Each of a motor's two carbon brushes needs a guide that is also its electrical terminal. The brush is 5 mm wide, 8 mm high and 10 mm long, and slides on a flat plastic plate toward the axis of a 22 mm commutator. It wears by 3 mm. New, its back end is 21 mm from the axis.

A pigtail 1.2 mm thick leaves the brush's top, 19 mm from the axis. A 0.7 mm spring leg comes in from one side, 4.1 mm above the plate, and presses on the back end. Both travel with the brush. The plate offers two 2 mm plastic studs, 16.5 mm from the axis and 6 mm to each side of the brush's centreline.

A 1.5 mm² lead and the pigtail both have to be joined to the guide on the side away from the spring. It carries 3 A, and 25 A in a stall. We use 100,000 a year.

Guide and terminal in one piece means a metal that conducts, bends and welds well: brass strip, 0.5 mm thick, stamped and bent in one die. The plastic plate forms the floor, so the strip only has to make two walls and a roof. Inside it is 5.25 x 8.25 mm, 0.25 mm more than the brush each way. It starts 12.5 mm from the axis, 1.5 mm clear of the commutator, and is 8 mm long.

The walls turn out into two feet with 2.3 mm holes for the studs. On the side away from the spring, the foot turns up into a tab 7 mm high. The pigtail is welded to one face and the lead to the other, so the current crosses only half a millimetre of brass.

Two slots run 5.5 mm in from the outer end: one in the roof, 1.8 mm wide, for the pigtail, and one in the spring-side wall, 2 mm wide, for the leg. Both reach further than 3 mm of wear needs.

The part in OpenSCAD (millimetres):

```openscad
// Brush guide. Brass box for a brush on +x. It is the brush's terminal too: pigtail and lead are resistance-welded to the two faces of its tab.

$fn = 96;

BRUSH_WIDTH = 5;
BRUSH_HEIGHT = 8;
BRUSH_PLAY = 0.25;
GUIDE_T = 0.5;
GUIDE_BEND_R = 0.5;
GUIDE_FROM = 12.5;
GUIDE_TO = 20.5;
GUIDE_FOOT = 8.4;
TERMINAL_AT = 9.2;
TERMINAL_HEIGHT = 7;
GUIDE_SLOT = 5.5;
PIGTAIL_SLOT = 1.8;
LEG_SLOT = 2;
STUD_HOLE = 2.3;
STUD_PITCH = 12;
SPRING_TURNS = 4.25;
SPRING_PITCH = 0.8;
SPRING_FOOT = 0.7;
LEG_Z = SPRING_FOOT + SPRING_TURNS * SPRING_PITCH;

function polar(r, angle) = [r * cos(angle), r * sin(angle)];

// The [point, heading] pairs along one step of a strip's right-hand face, without its start.
function step_path(at, heading, step, t) =
    is_list(step)
    ? let (
        turn = step[1],
        side = sign(turn),
        r = step[0] + (turn > 0 ? t : 0),
        centre = at + side * polar(r, heading + 90),
        n = ceil($fn * abs(turn) / 360)
    )
    [for (k = [1 : n])
        let (way = heading + turn * k / n)
        [centre - side * polar(r, way + 90), way]]
    : [[at + polar(step, heading), heading]];

function strip_path(at, heading, steps, t, i = 0) =
    i == len(steps)
    ? []
    : let (
        path = step_path(at, heading, steps[i], t),
        end = path[len(path) - 1]
    )
    concat(path, strip_path(end[0], end[1], steps, t, i + 1));

// The section of a bent strip whose right-hand face starts at start: a step is a length, or [inner radius, turn to the left].
module strip(start, heading, steps, t) {
    path = concat([[start, heading]], strip_path(start, heading, steps, t));
    right = [for (p = path) p[0]];
    left = [for (i = [len(path) - 1 : -1 : 0]) path[i][0] + polar(t, path[i][1] + 90)];
    polygon(concat(right, left));
}

// The guide's section from the end of its plain foot to the top of its terminal.
module guide_section() {
    r = GUIDE_BEND_R;
    t = GUIDE_T;
    half = (BRUSH_WIDTH + BRUSH_PLAY) / 2;
    high = BRUSH_HEIGHT + BRUSH_PLAY;
    wall = high - 2 * r - t;
    strip([-GUIDE_FOOT, 0], 0, [
        GUIDE_FOOT - half - t - r,
        [r, 90],
        wall,
        [r, -90],
        2 * (half - r),
        [r, -90],
        wall,
        [r, 90],
        TERMINAL_AT - half - t - 2 * r,
        [r, 90],
        TERMINAL_HEIGHT - r - t
    ], t);
}

module slot(length, width) {
    hull()
        for (side = [-1, 1])
            translate([side * (length - width) / 2, 0])
                circle(d = width);
}

difference() {
    translate([GUIDE_TO, 0, 0])
        rotate([90, 0, -90])
            linear_extrude(GUIDE_TO - GUIDE_FROM)
                guide_section();

    for (side = [-1, 1])
        translate([(GUIDE_FROM + GUIDE_TO) / 2, side * STUD_PITCH / 2, 0])
            cylinder(d = STUD_HOLE, h = 4 * GUIDE_T, center = true);

    // the pigtail follows the brush as it wears
    translate([GUIDE_TO, 0, BRUSH_HEIGHT])
        linear_extrude(2 * GUIDE_T)
            slot(2 * GUIDE_SLOT, PIGTAIL_SLOT);

    // and so does the spring's leg
    translate([GUIDE_TO, 0, LEG_Z])
        rotate([-90, 0, 0])
            linear_extrude(BRUSH_WIDTH)
                slot(2 * GUIDE_SLOT, LEG_SLOT);
}
```
